- Holds one fixed pivot pin of a rocking axle on a robot vehicle. Two blocks serve each axle, and 800 are needed a year.
- Stands on an 8 mm steel frame ring that has two M8 through threads, 39 apart.
- Pin axis: level, 23 above the ring, midway between the threads.
- Pin: its seat is 16.04 in diameter and 20 long, and must neither turn nor creep. A collar on the pin rests on the block's inner face.
- Load: up to 1.4 kN upward on the pin, centred 12 from the inner face. The axle rocks ±2 degrees.
- A moving frame passes 26 from the inner face, on the far side of the block.
- Dry, dusty indoor air.

Because the axle pushes its pin upward, the block tries to lift off the ring and tip about its outer edge. I make it 20 thick, which matches the pin's seat and leaves 6 mm to the moving frame. The two screws then carry 1.4 x 32 / 10 = 4.5 kN together, or 2.2 kN each, which is modest for M8.

It is milled from S235 flat bar, 58 wide and 38 high. The 16 mm bore gives the pin 0.04 of interference, and a 0.5 lead-in at each end lets it start straight.

The screw holes flank the bore, with 4.5 mm of steel left between bore and head recess. Their heads are sunk 16 deep, so that an M8 x 30 passes 22 of block and fills all 8 mm of the ring's thread. Zinc plating protects the outside; the bore is plugged for it, to keep its fit.

The model, in FreeCAD:

```python
"""Pivot block. The origin is on the pin's axis, at mid-thickness, so the ring's top is z = -23; the height constants count from the floor."""

import FreeCAD as App
import Part
from FreeCAD import Vector

GROOVE_TOP = 182
RING_T = 8
RING_TOP = GROOVE_TOP + RING_T
PIVOT_Z = 213
PIVOT_D = 16
BLOCK_TOP = 228
PIVOT_W = 58
PIVOT_SCREW_X = 19.5
BLOCK_T = 20
CLEAR = {3: 3.4, 4: 4.5, 5: 5.5, 6: 6.6, 8: 9, 10: 11}


def holes(body, places, d, depth):
    """Holes that go in from each place, against z."""
    return body.cut([Part.makeCylinder(d / 2, depth, p, Vector(0, 0, -1)) for p in places])


def pivot_body(t, foot_z, top_z, d):
    """A block round the pin's axis (y), with clearance holes for two screws. Returns the block and their places on the top face, for the head recesses."""
    body = Part.makeBox(PIVOT_W, t, top_z - foot_z, Vector(-PIVOT_W / 2, -t / 2, foot_z - PIVOT_Z))
    body = body.cut(Part.makeCylinder(d / 2, t, Vector(0, -t / 2, 0), Vector(0, 1, 0)))
    for y in (-t / 2, t / 2):  # lead-ins
        inward = Vector(0, -1 if y > 0 else 1, 0)
        body = body.cut(Part.makeCone(d / 2 + 0.5, d / 2, 0.5, Vector(0, y, 0), inward))
    tops = [Vector(x, 0, top_z - PIVOT_Z) for x in (-PIVOT_SCREW_X, PIVOT_SCREW_X)]
    return holes(body, tops, CLEAR[8], top_z - foot_z), tops


BLOCK_SINK = 16


def make_pivot_block():
    body, tops = pivot_body(BLOCK_T, RING_TOP, BLOCK_TOP, PIVOT_D)
    return holes(body, tops, 14, BLOCK_SINK).removeSplitter()


result = make_pivot_block()
Part.show(result)
```
